The robot's carriage drags an energy chain along the floor, and the chain needs a trough to keep it in line. We need 1,800 lengths a year, one for each 2 m rail module.

The chain is 141 mm wide and 50 high. Its upper run slides on its lower run, so two runs lie on each other; each weighs up to 6 kg/m with its leads. Datum is the module's middle on the chain's centreline, with z = 0 on top of the rail's foot plates. These are 160 wide and stand at x = ±500. Each has four M8 threads, 50 mm either side of its middle and at y = ±20. Between the feet nothing supports the trough.

The foot plates end at y = 80 on one side, and a moving bracket passes overhead at z = 190. Expect grinding dust, and some error in the feet's spacing.

A plain channel does the whole job: 2 mm S235 sheet, laser-cut, bent up twice and powder-coated. It is 150 wide outside, so the chain has 2.5 mm of play on each side. The walls rise to 125 mm. The two runs reach 102 above the foot plates, so the walls guide the upper one over its full height, with 23 mm to spare.

The walls also make it a beam. A flat 2 mm strip would sag tens of millimetres between feet under 12 kg/m; the channel sags less than 0.01.

Each length is 1,998 mm, which leaves a 2 mm gap at every module joint. Eight slots, 10 × 16 mm, lie over the M8 threads. They give the screws 4 mm of room each way along the rail and 1 mm across, enough for the feet's error while the chain's line stays straight.

The part in build123d (millimetres):

```python
"""Chain trough."""

import math
from build123d import *

def polar(radius, angle, centre=(0, 0)):
    return centre[0] + radius * math.cos(math.radians(angle)), centre[1] + radius * math.sin(math.radians(angle))


def grid(us, vs):
    return [(u, v) for u in us for v in vs]


MODULE = 2000
TROUGH, GLIDE_RAIL = (MODULE - 2, 150, 125, 2), (MODULE // 2 - 2, 144, 80, 2)  # length, width, height, sheet; length, width, its channel's width, sheet
CHAIN_SCREWS = grid([0], (-20, 20))
CHAIN_SEATS = (-50, 50)
FOOT_THREADS = [(x, y) for x in CHAIN_SEATS for _, y in CHAIN_SCREWS]
TROUGH_SCREWS = [(x + side * MODULE // 4, y) for side in (-1, 1) for x, y in FOOT_THREADS]
GLIDE_SCREWS = [(x, y) for x, y in TROUGH_SCREWS if abs(x) < GLIDE_RAIL[0] / 2]
TROUGH_SLOTS, GLIDE_SLOTS = ([[(x - 3, y, 5), (x + 3, y, 5)] for x, y in places] for places in (TROUGH_SCREWS, GLIDE_SCREWS))


def spot(way, level, u=0, v=0):
    return Vector({"X": (level, u, v), "Y": (u, level, v), "Z": (u, v, level)}[way[1]])


def wrap(circles):
    """The arcs (centre, radius, first angle, sweep) that a band makes, laid counter-clockwise round the circles."""
    normals = [math.degrees(math.atan2(b[1] - a[1], b[0] - a[0]) - math.acos((a[2] - b[2]) / math.dist(a[:2], b[:2])))
               for a, b in zip(circles, circles[1:] + circles[:1])]
    return [((u, v), r, came, (goes - came) % 360 if r > 0 else -((came - goes) % 360))
            for (u, v, r), came, goes in zip(circles, normals[-1:] + normals, normals)]


def band(circles, way="+Z", level=0):
    """That band as a face."""
    arcs = [[spot(way, level, *polar(r, first + sweep * part, centre)) for part in (0, 0.5, 1)] for centre, r, first, sweep in wrap(circles)]
    edges = [edge for a, b in zip(arcs, arcs[1:] + arcs[:1]) for edge in (Edge.make_three_point_arc(*a), Edge.make_line(a[2], b[0]))]
    return Face(Wire(edges))


def prism(circles, way, low, high, mode=Mode.ADD):
    return extrude(band(circles, way, low), high - low, spot(way, 1), mode=mode)


def block(x0, x1, y0, y1, z0, z1, mode=Mode.ADD):
    with Locations((x0, y0, z0)):
        return Box(x1 - x0, y1 - y0, z1 - z0, align=Align.MIN, mode=mode)


def bend(way, low, high, centre, start, radius, thickness):
    """A quarter bend that runs along way from low to high, round centre from the angle start."""
    inner, outer = ([spot(way, low, *polar(r, start + a, centre)) for a in (0, 45, 90)] for r in (radius, radius + thickness))
    edges = [Edge.make_three_point_arc(*inner), Edge.make_line(inner[2], outer[2]), Edge.make_three_point_arc(*outer[::-1]), Edge.make_line(outer[0], inner[0])]
    extrude(Face(Wire(edges)), high - low, spot(way, 1))


def channel(length, width, height, t, slots):
    half, flat = length / 2, width / 2 - 2 * t
    block(-half, half, -flat, flat, 0, t)
    for side, start in ((1, -90), (-1, 180)):
        bend("+X", -half, half, (side * flat, 2 * t), start, t, t)
        block(-half, half, *sorted((side * (flat + t), side * width / 2)), 2 * t, height)
    for outline in slots:
        prism(outline, "+Z", 0, t, Mode.SUBTRACT)


with BuildPart() as part:
    channel(*TROUGH, TROUGH_SLOTS)

result = part.part
```
